- Upper strap ring on a horse bit's cheek. A headstall strap and a curb strap, each 13 to 19 mm wide, both loop through it.
- Two to a bit, 800 a year.
- It is welded to the end of an upright 8 mm stainless rod, in the plane of the cheek. Datum: that end face.
- To keep the cheek within class limits, the ring may reach 40 mm beyond the datum. Buyers would like a 31 mm opening if it fits.
- The curb strap pulls to the rear, square to the rod: 248 N in a hard pull, and 293 N at the worst rein angle.
- Sweat, rain and washing; it must stay bright and not chafe leather.

A 31 mm opening in 5 mm wire would reach 41 mm, which is too far. I choose 28 mm, which reaches 38 mm and still lets a 19 mm strap pass flat. Buyers lose 3 mm of their wish.

Stainless 304 wire is coiled to a hoop, with no tool beyond a mandrel. Round wire is kind to leather. The ends stand 1 mm apart with 0.5 mm chamfers, so that the butt weld goes right through. This gap lies opposite the rod, away from the heat of the second weld.

Strength is the weak point. I estimate 190 MPa in the wire at 248 N, against 205 MPa yield beside a weld. In proportion, 293 N gives 224 MPa, so the ring may take a set at the worst angle. Wire of 6 mm would use up the whole 40 mm of reach and leave nothing for the welds. A pull test must settle it.

The part in CadQuery (millimetres):

```python
"""Headstall ring. The origin is the hoop's centre; the datum, the rod's end face, lies at Y = -19. The hoop's ends face each other at +Y, opposite the rod, where a butt weld closes it."""

import math
import cadquery as cq

WIRE_D = 5
HEADSTALL_RING_D = 28
BUTT_GAP, BUTT_CHAMFER = 1, 0.5  # between a hoop's ends, so that its butt weld goes right through
opening = HEADSTALL_RING_D

radius = (opening + WIRE_D) / 2
gap = math.degrees(BUTT_GAP / radius)
ring = (
    cq.Workplane("YZ")
    .transformed(rotate=(0, gap / 2, 0))
    .moveTo(radius, 0)
    .circle(WIRE_D / 2)
    .revolve(360 - gap, (0, 0, 0), (0, 1, 0))
    .faces("%PLANE")
    .edges()
    .chamfer(BUTT_CHAMFER)
)

result = ring
```
